- A servo's output shaft and last wheel: 0.30 N m at stall, with up to 70 N from the push rod at z 16.25.
- Datum: shaft axis, z 0 on the gear deck, mm.
- Driver: 8 teeth, module 0.3, 20 degrees, shift +0.55, tip 3.23, 5.35 away, z 4.3 to 7.5; reduction 3.5.
- Bush: bore 1.5, z -2 to 0. It takes axial push on its top.
- Sensor hub: D-hole 1.47, flat 0.44 from the axis, z -4.75 to -3.45.
- A loose gear, bore 1.90, runs on this shaft from z 1.3 to 4.5.
- Ball bearing 4 x 7 x 2, z 9.1 to 11.1, pressed on.
- Fixed stop wall: inner radius 3.55, from z 7.6 to a ceiling at 9.2; side wall radius 4.57. Float 0.1. The wall fills 134 degrees, centred on the driver's side, and must stop the shaft 100 degrees each way from mid-travel; the servo drives it 90 each way.
- Horn: 25-tooth spline, 3.9 over 3.4, z 12.4 to 15.4; M2 screw reaching 3.2 in.
- 30,000 a year.

Wheel, stop lug, spline and stem are one metal injection moulding, so no joint carries the 0.30 N m. A hob could not cut the wheel, because the lug stands on it and reaches past the tooth tips. The part is tapped, ground while soft, case-hardened, then finish-ground on its running fits.

The wheel has 28 teeth and is 2.7 wide, with 0.2 root fillets on its slim teeth. Below it the stem is 1.89 for the loose gear, then 1.49 in the bush. The step between them stands on the bush and takes axial push. The stem's last 2.2 has a flat that turns the sensor.

The lug is 26 degrees wide and 1.7 high at radius 4.45. It overlaps the stop wall by 1.4 and stays 0.1 under the ceiling when the float is used up. A 4.8 collar supports the bearing, on a journal of 4.006. The M2 thread is 3.9 deep and leaves 0.7 of steel under the spline's roots.

The part in CadQuery (millimetres):

```python
"""Output gear. Here z 0 is the wheel's underside, 4.6 above the gear deck."""

import math
import cadquery as cq

TOP_H = 10.4
LEAD_IN = 0.3
WHEEL_4 = (0.3, 28, -0.71, 8.54, 0.02, 0.2)  # module, count, shift, tip_d, backlash, root_fillet
PRESSURE_ANGLE = 20
RUNNING_PLAY = 0.01
WHEEL_1_B, WHEEL_2_B, WHEEL_3_B, WHEEL_4_B = 0.8, 1.1, 1.5, 2.7  # face widths
THRUST_H = 0.2
END_FLOAT, WHEEL_GAP = 0.1, 0.2
GEAR_1_Z = THRUST_H
GEAR_2_Z = GEAR_1_Z + WHEEL_1_B + END_FLOAT + WHEEL_GAP
GEAR_3_Z = GEAR_2_Z + WHEEL_2_B + 2 * END_FLOAT + WHEEL_GAP
OUTPUT_Z = GEAR_3_Z + WHEEL_3_B + END_FLOAT + WHEEL_GAP
SOFT_R = 0.2
ROOF = 1.2
CEILING = TOP_H - ROOF
BEARING_BORE = 4
JOURNAL_PRESS = 0.006
JOURNAL_LEAD = 0.04
BEARING_Z = CEILING - END_FLOAT
GUIDE_BORE = 1.5
GUIDE_L = 2
SPLINE_D, SPLINE_ROOT_D, SPLINE_TEETH, SPLINE_L = 3.9, 3.4, 25, 3.8  # micro servo spline 3.9 x 25
OUTPUT_H = 10.8
SHOULDER_Z = BEARING_Z - OUTPUT_Z
COLLAR_D = 4.8
LUG_ANGLE, LUG_H, LUG_R = 26, 1.7, 4.45
GEAR_2_BORE, STEM_ROOT_R, STEM_FLAT = 1.9, 0.15, 0.45  # the flat is measured from the axis
STEM_D, SPIGOT_D = GEAR_2_BORE - RUNNING_PLAY, GUIDE_BORE - RUNNING_PLAY
THREAD_D, THREAD_PITCH, THREAD_DEPTH, TAP_DRILL_DEPTH, DRILL_POINT = 2, 0.4, 3.9, 4.7, 118  # M2
GUIDE_FLOOR = 1
POT_H = 2.2
POT_DROP = GUIDE_L + GUIDE_FLOOR


def polar(radius, degrees):
    return radius * math.cos(math.radians(degrees)), radius * math.sin(math.radians(degrees))


def gear_outline(teeth):
    """Involute teeth with round roots; the first tooth points along +X."""
    module, count, shift, tip_d, backlash, root_fillet = teeth
    angle = math.radians(PRESSURE_ANGLE)
    pitch_r, tip_r = module * count / 2, tip_d / 2
    base_r, root_r = pitch_r * math.cos(angle), pitch_r - (1.25 - shift) * module
    foot_r = root_r + module / 8
    thickness = module * (math.pi / 2 + 2 * shift * math.tan(angle)) - backlash

    def half(radius):
        roll = math.acos(min(1, base_r / radius))
        return math.degrees(thickness / (2 * pitch_r) + math.tan(angle) - angle - math.tan(roll) + roll)

    start_r = max(base_r, foot_r)
    flank = [start_r + (tip_r - start_r) * share for share in (0, 0.15, 0.4, 0.7, 1)]
    pitch = 360 / count
    outline = cq.Workplane("XY").moveTo(*polar(foot_r, -half(foot_r)))
    for at in (k * pitch for k in range(count)):
        outline = (
            outline.lineTo(*polar(start_r, at - half(start_r)))
            .spline([polar(r, at - half(r)) for r in flank[1:]], includeCurrent=True)
            .threePointArc(polar(tip_r, at), polar(tip_r, at + half(tip_r)))
            .spline([polar(r, at + half(r)) for r in flank[-2::-1]], includeCurrent=True)
            .lineTo(*polar(foot_r, at + half(foot_r)))
            .threePointArc(polar(root_r, at + pitch / 2), polar(foot_r, at + pitch - half(foot_r)))
        )
    face = cq.Face.makeFromWires(outline.close().val())
    feet = [v for v in face.Vertices() if math.hypot(v.X, v.Y) < foot_r + 0.01]
    return face.fillet2D(root_fillet, feet).outerWire()


def spline_outline():
    """The serration that shaft and horn share."""
    pitch = 360 / SPLINE_TEETH
    corners = [(SPLINE_D, 0.12), (SPLINE_ROOT_D, 0.38), (SPLINE_ROOT_D, 0.62), (SPLINE_D, 0.88)]
    return [polar(d / 2, (k + share) * pitch) for k in range(SPLINE_TEETH) for d, share in corners]


journal_r, spline_z = (BEARING_BORE + JOURNAL_PRESS) / 2, OUTPUT_H - SPLINE_L
gear = cq.Workplane(obj=gear_outline(WHEEL_4)).toPending().extrude(WHEEL_4_B)

# Stem: its shoulder stands on the guide bush, and its flatted end lies in the potentiometer
gear = (
    gear.union(cq.Workplane("XY").circle(STEM_D / 2).extrude(-OUTPUT_Z))
    .edges(cq.selectors.NearestToPointSelector((0, 0, 0)))
    .fillet(STEM_ROOT_R)
)
gear = gear.union(cq.Workplane("XY").circle(SPIGOT_D / 2).extrude(-(OUTPUT_Z + POT_DROP + POT_H)))
flat = cq.Workplane("XY", origin=(STEM_FLAT, 0, -OUTPUT_Z - POT_DROP - POT_H)).box(
    SPIGOT_D, SPIGOT_D, POT_H, centered=(False, True, False)
)
gear = gear.cut(flat).faces("<Z").edges().chamfer(SOFT_R)

# Stop lug, collar and bearing journal
lug = (
    cq.Workplane("XY", origin=(0, 0, WHEEL_4_B))
    .lineTo(*polar(LUG_R, -LUG_ANGLE / 2))
    .threePointArc((LUG_R, 0), polar(LUG_R, LUG_ANGLE / 2))
    .close()
    .extrude(LUG_H)
)
journal = (
    cq.Workplane("XZ")
    .polyline([
        (0, WHEEL_4_B),
        (COLLAR_D / 2, WHEEL_4_B),
        (COLLAR_D / 2, SHOULDER_Z),
        (journal_r, SHOULDER_Z),
        (journal_r, spline_z - LEAD_IN),
        (journal_r - JOURNAL_LEAD, spline_z),
        (0, spline_z),
    ])
    .close()
    .revolve(360, (0, 0, 0), (0, 1, 0))
)
gear = gear.union(lug).union(journal)

# Spline with its lead-in
spline = cq.Workplane("XY", origin=(0, 0, spline_z)).polyline(spline_outline()).close().extrude(SPLINE_L)
lead_in = (
    cq.Workplane("XZ")
    .polyline([
        (SPLINE_D / 2 - LEAD_IN, OUTPUT_H),
        (SPLINE_D / 2 + LEAD_IN, OUTPUT_H - 2 * LEAD_IN),
        (SPLINE_D / 2 + LEAD_IN, OUTPUT_H),
    ])
    .close()
    .revolve(360, (0, 0, 0), (0, 1, 0))
)
gear = gear.union(spline).cut(lead_in)

# Tapped hole for the horn screw
drill_r = (THREAD_D - THREAD_PITCH) / 2
point_h = drill_r / math.tan(math.radians(DRILL_POINT / 2))
tapped_hole = (
    cq.Workplane("XZ")
    .polyline([
        (0, OUTPUT_H),
        (THREAD_D / 2, OUTPUT_H),
        (THREAD_D / 2, OUTPUT_H - THREAD_DEPTH),
        (drill_r, OUTPUT_H - THREAD_DEPTH),
        (drill_r, OUTPUT_H - TAP_DRILL_DEPTH),
        (0, OUTPUT_H - TAP_DRILL_DEPTH - point_h),
    ])
    .close()
    .revolve(360, (0, 0, 0), (0, 1, 0))
)

result = gear.cut(tapped_hole)
```
